A small gear that reverses the motion between two turning fingers of a gripper hangs under an aluminium plate and needs an axle. Measured down from the plate's underside, the gear's lower face lies at 6 mm; the gear is 5.8 mm thick and bored 5 mm, and the plate has a blind hole 4 mm in diameter and 7 mm deep, chamfered to 4.6 mm at its mouth. Teeth of the mating gears come within 5.4 mm of the axis, and another plate lies 16 mm down. Above that plate a larger gear turns across the axle's axis, its top 9.5 mm down. At a stall the gear pushes sideways with 150 N; otherwise it turns at under 50 rpm, greased, and 400 axles are needed a year.

Nothing else holds the gear up, so the axle has to be bearing, spacer and retainer at once. I turn it in one piece from 303 stainless.

The upper end is 4.03 mm in diameter and 6 mm long, pressed into the 4 mm hole. The shank below is 4.96 mm, and its shoulder stops against the plate. Because the shank is 6 mm long and the gear 5.8 mm, the gear keeps 0.2 mm of end play, provided that the press stops when the shoulder lands. Outside the hole's chamfer the shoulder bears on a ring only 0.18 mm wide: 2.7 mm² of aluminium, which at 275 MPa gives way under a further 0.7 kN and lets the head pinch the gear.

The head that carries the gear is 8 mm across and 1.5 mm thick. Its 4 mm radius stays 1.4 mm inside the reach of the mating teeth. It ends 7.5 mm down, 2 mm clear of the larger gear, so it can't grow much thicker.

The weakest section is at the shoulder. At a stall, 150 N acts 3.1 mm away: 465 N mm on 6.4 mm³ is 72 MPa, well inside what 303 carries.

The model, in FreeCAD:

```python
"""Idler pin. From the underside of the idler; it is pressed in up to its shoulder."""

import FreeCAD as App
import Part
from FreeCAD import Vector

PALM_RIM = (88, 43, 58.5)
PALM_UNDER = PALM_RIM[0]
LEAD_IN = 0.3
PIN_D = 5
RUN = 0.04
PRESS = 0.03
SWIVEL_GEAR_Z = 82
IDLER_HEAD_D = 8
IDLER_HEAD_T = 1.5
IDLER_SEAT_D = 4
IDLER_SEAT = 6


def turned(*outline):
    """A round piece about z from its outline: (diameter, z), or (diameter, z, chamfer)."""
    corners = [Vector(p[0] / 2, 0, p[1]) for p in outline]
    points = []
    for i, p in enumerate(outline):
        if len(p) == 3:
            for neighbour in (corners[i - 1], corners[(i + 1) % len(corners)]):
                along = neighbour - corners[i]
                points.append(corners[i] + along * (p[2] / along.Length))
        else:
            points.append(corners[i])
    section = Part.Face(Part.makePolygon(points + [points[0]]))
    return section.revolve(Vector(0, 0, 0), Vector(0, 0, 1), 360)


seat = PALM_UNDER - SWIVEL_GEAR_Z

result = turned((0, -IDLER_HEAD_T), (IDLER_HEAD_D, -IDLER_HEAD_T, LEAD_IN), (IDLER_HEAD_D, 0), (PIN_D - RUN, 0), (PIN_D - RUN, seat),
                (IDLER_SEAT_D + PRESS, seat), (IDLER_SEAT_D + PRESS, seat + IDLER_SEAT, LEAD_IN), (0, seat + IDLER_SEAT))
Part.show(result)
```
